- Drives the two fingers of a gripper against each other. Datum: the free end of the motor's shaft, and its axis.
- Shaft: Ø3.98 with a flat 0.5 deep; torque 0.25 N m, at most 0.29.
- Two steel racks, one on each side: module 0.5, 20°, pitch lines 6 mm from the axis, from 0 to 6 mm up the shaft.
- Above the racks, the slides' edges stay 6.7 mm from the axis. From 11.3 mm up, a finger's leg comes within 2.3 mm of it.
- Each finger travels 40 mm, at 50 mm/s.
- The racks' distance may come out 0.1 mm too small.
- Light grease, indoors. 1,500 a year.

Pitch lines 6 mm out and module 0.5 fix 24 teeth. The full travel is 40 / 6 = 6.7 rad, just over one turn.

At 0.29 N m each rack takes 24 N. With a 5 mm face that bends a tooth at 24 / (5 × 0.5 × 0.34) = 28 MPa, which free-cutting brass bears easily, and brass runs well on steel. It is turned and reamed from bar, then hobbed. The hub is Ø10, below the tooth roots at 10.75, so the hob runs out over it.

The hub gives a set screw 3 mm of metal to bite in, on to the shaft's flat. It ends 10.5 mm up, 0.8 mm under the passing leg, and clears the slides by 1.7 mm.

The teeth are cut 0.06 mm thin. With as much off the racks, the flanks would let the distance close by 0.16 mm. The tips stop it sooner: they stand 0.5 mm from the pitch line and the roots lie 0.625 mm from it, on pinion and racks alike, so they touch after 0.125 mm. That covers the 0.1 mm, with 0.025 mm to spare.

The model, in build123d:

```python
"""Pinion."""

from math import atan2, cos, degrees, hypot, pi, radians, sin, sqrt, tan
from types import SimpleNamespace
from build123d import *

class Sizes(SimpleNamespace):
    """A set of named sizes."""
    __hash__ = object.__hash__


def polar(radius, angle, z=0):
    return Vector(radius * cos(radians(angle)), radius * sin(radians(angle)), z)


PITCH = {2: 0.4, 2.5: 0.45, 3: 0.5, 4: 0.7, 5: 0.8, 6: 1}
PINION = Sizes(y=8, module=0.5, teeth=24, w=5, hub_d=10, hub_l=5.5, bore=4)


def on_rim(radius, angles, z):
    """Places on a round face, looking outward."""
    return [Rot(0, 0, a) * Pos(radius, 0, z) * Rot(0, 90, 0) for a in angles]


def holes(places, d, depth, tap=0, ream=False, sink=0, flat=False, pitch=0):
    """A set of like holes. tap: the depth of thread; sink: a countersink's diameter; flat: a flat bottom."""
    return Sizes(places=list(places), d=d, depth=depth, tap=tap, ream=ream, sink=sink, flat=flat, pitch=pitch or PITCH.get(d))


def hole_bodies(sets):
    """What the drills, taps and countersinks take away."""
    bodies = []
    for h in sets:
        r, over = h.d / 2, 0.3 if h.sink else 0
        core = r - h.pitch / 2 if h.tap else r
        mouth = [(h.sink / 2 + over, over), (r, r - h.sink / 2)] if h.sink else [(r, 0)]
        thread = [(r, -h.tap), (core, -h.tap)] if h.tap else []
        tool = turned([(0, over), *mouth, *thread, (core, -h.depth), (0, -h.depth - (0 if h.flat else core * tan(radians(31))))])
        bodies += [place * tool for place in h.places]
    return bodies


def chamfered(profile):
    """Corners given as (radius, z, chamfer) become two points."""
    points = []
    for before, corner, after in zip(profile[-1:] + profile, profile, profile[1:] + profile[:1]):
        if len(corner) == 2:
            points.append(corner)
        for other in (before, after) if len(corner) == 3 else ():
            share = corner[2] / hypot(other[0] - corner[0], other[1] - corner[1])
            points.append((corner[0] + (other[0] - corner[0]) * share, corner[1] + (other[1] - corner[1]) * share))
    return [p for p, q in zip(points, points[1:] + points[:1]) if hypot(p[0] - q[0], p[1] - q[1]) > 1e-6]


def turned(profile):
    """A half section of (radius, z) points, revolved about z."""
    with BuildPart(mode=Mode.PRIVATE) as body:
        with BuildSketch(Plane.XZ):
            with BuildLine():
                Polyline(*chamfered(profile), close=True)
            make_face()
        revolve(axis=Axis.Z)
    return body.part


PITCH_R = PINION.module * PINION.teeth / 2
BACKLASH = 0.06  # off the rack and off the pinion: the flanks let their centre distance close by 0.16, but the tips touch the roots at 0.125


def pinion_profile():
    s, tip = PINION, PITCH_R + PINION.module
    return [(s.bore / 2, 0), (tip, 0), (tip, s.w), (s.hub_d / 2, s.w), (s.hub_d / 2, s.w + s.hub_l, 0.3), (s.bore / 2, s.w + s.hub_l)]


def pinion_holes():
    return [holes(on_rim(PINION.hub_d / 2, [0], PINION.w + PINION.hub_l / 2), 3, 5.2, tap=4.4)]


s, angle = PINION, radians(20)
base, root = PITCH_R * cos(angle), PITCH_R - 1.25 * s.module
roll = lambda r: sqrt(r * r - base * base) / base
half = lambda r: degrees((pi * s.module / 2 - BACKLASH) / (2 * PITCH_R) + tan(angle) - angle - roll(r) + atan2(roll(r), 1))
radii = (base, PITCH_R, PITCH_R + s.module + 0.1)
with BuildPart() as pinion:
    add(turned(pinion_profile()))
    with BuildSketch(mode=Mode.PRIVATE) as gap:
        with BuildLine():
            flanks = [[polar(r, way * (180 / s.teeth - half(r))) for r in radii] for way in (1, -1)]
            for flank in flanks:
                ThreePointArc(*flank)
            Line(flanks[0][2], flanks[1][2])
            Polyline(flanks[0][0], flanks[0][0] * (root / base), flanks[1][0] * (root / base), flanks[1][0])
        make_face()
    with BuildSketch(), PolarLocations(0, s.teeth, 180 / s.teeth):
        add(gap.sketch)
    extrude(amount=s.w, dir=(0, 0, 1), mode=Mode.SUBTRACT)
    add(hole_bodies(pinion_holes()), mode=Mode.SUBTRACT)

result = pinion.part
```
